The nose of a door latch swings up behind this piece, which stands on the fixed rim of a cleanroom chamber and keeps the door against its foam seal.

Datum: the middle of its footprint on the rim; x away from the door, y up, z out.
- Two M4 nuts in the rim at y = ±20 mm.
- The door's edge is at x = -10 mm, the rim's outer edge at x = 12 mm.
- The nose is 10 mm wide, its steel lying from z = 29.5 to 35 mm. A plastic glide on it, 10 mm in diameter with a 6 mm flat, ends at z = 37 mm and comes to rest at x = -1, y = 0.
- The nose arrives from below. It must draw the door in by 2 mm on the way.
- Pull on the glide: up to 220 N outward.
- Wiped with alcohol; the plastic rubs on it at every use.

Needed: 800 per year.

A hook-shaped block open at the bottom lets the nose swing in and then holds it. I mill it from stainless 304, which needs no coating that the glide could wear through. Tumbling smooths it before it is passivated.

The finger's underside has its flat seat at z = 37 mm. Toward the tip it slopes away by 3.5 mm over 13 mm, about 15°. That picks up a door standing 2 mm out, with 1.5 mm to spare.

The finger's root and the post behind it are 5 mm thick and 12 mm wide. At 220 N the post sees about 50 MPa (220 x 10.5 / 50, plus direct pull). The throat is 8 mm above the nose's centre, so the steel nose never touches it.

The foot is 52 mm long and solid to z = 20 mm, which leaves only a short post above it. Long M4 screws pass through it. Inside corners have a 3 mm radius to suit the cutter.

CAD program (FreeCAD, mm):

```python
"""Catch. Its finger points along -y, which is downward when fitted."""

import FreeCAD as App
import Part
from FreeCAD import Vector

SHEET = 1.5  # thickness of the door's sheet metal
PANE = 6
TAPE_FITTED = 2
GASKET_FITTED = 4
CAVITY = PANE + 2 * TAPE_FITTED
DOOR_T = CAVITY + 2 * SHEET
FACE = GASKET_FITTED + DOOR_T
BASE_T = 11
NOSE = 5
LEVER_T = 5.5
WASHER_T = 1.5
GLIDE_T = 2
LEVER_Z = FACE + BASE_T + WASHER_T
CATCH_W = 12
CATCH_L = 52
CATCH_FOOT = 20
CATCH_SCREWS = (-20, 20)
FINGER, FINGER_L, CATCH_POST, CATCH_R = 5, 14, 5, 3
RAMP, RAMP_L = 3.5, 13  # draws the door onto its gasket
CLEAR = {4: 4.5, 5: 5.5}


def catch_points():
    seat, throat, end = LEVER_Z + LEVER_T + GLIDE_T, NOSE + CATCH_R, CATCH_L / 2
    return [(-end, 0), (end, 0), (end, CATCH_FOOT), (throat + CATCH_POST, CATCH_FOOT), (throat + CATCH_POST, seat + FINGER),
            (-FINGER_L, seat + FINGER), (-FINGER_L, seat + RAMP), (RAMP_L - FINGER_L, seat), (throat, seat),
            (throat, CATCH_FOOT), (-end, CATCH_FOOT)]


def cross_edges(shape):
    """Edges that run across the width, from side to side."""
    return [e for e in shape.Edges if abs(e.CenterOfMass.x) < 1e-4]


points = [Vector(-CATCH_W / 2, y, z) for y, z in catch_points()]
side = Part.Face(Part.makePolygon(points + points[:1]))
catch = side.extrude(Vector(CATCH_W, 0, 0))

corners = [e for e in cross_edges(catch) if e.CenterOfMass.z > 0.01 and abs(e.CenterOfMass.y + FINGER_L) > 1]
catch = catch.makeFillet(CATCH_R, corners)
tip = [e for e in cross_edges(catch) if abs(e.CenterOfMass.y + FINGER_L) < 1]
catch = catch.makeFillet(0.6, tip)

for y in CATCH_SCREWS:
    catch = catch.cut(Part.makeCylinder(CLEAR[4] / 2, CATCH_FOOT + 2, Vector(0, y, -1)))

result = catch
Part.show(result)
```
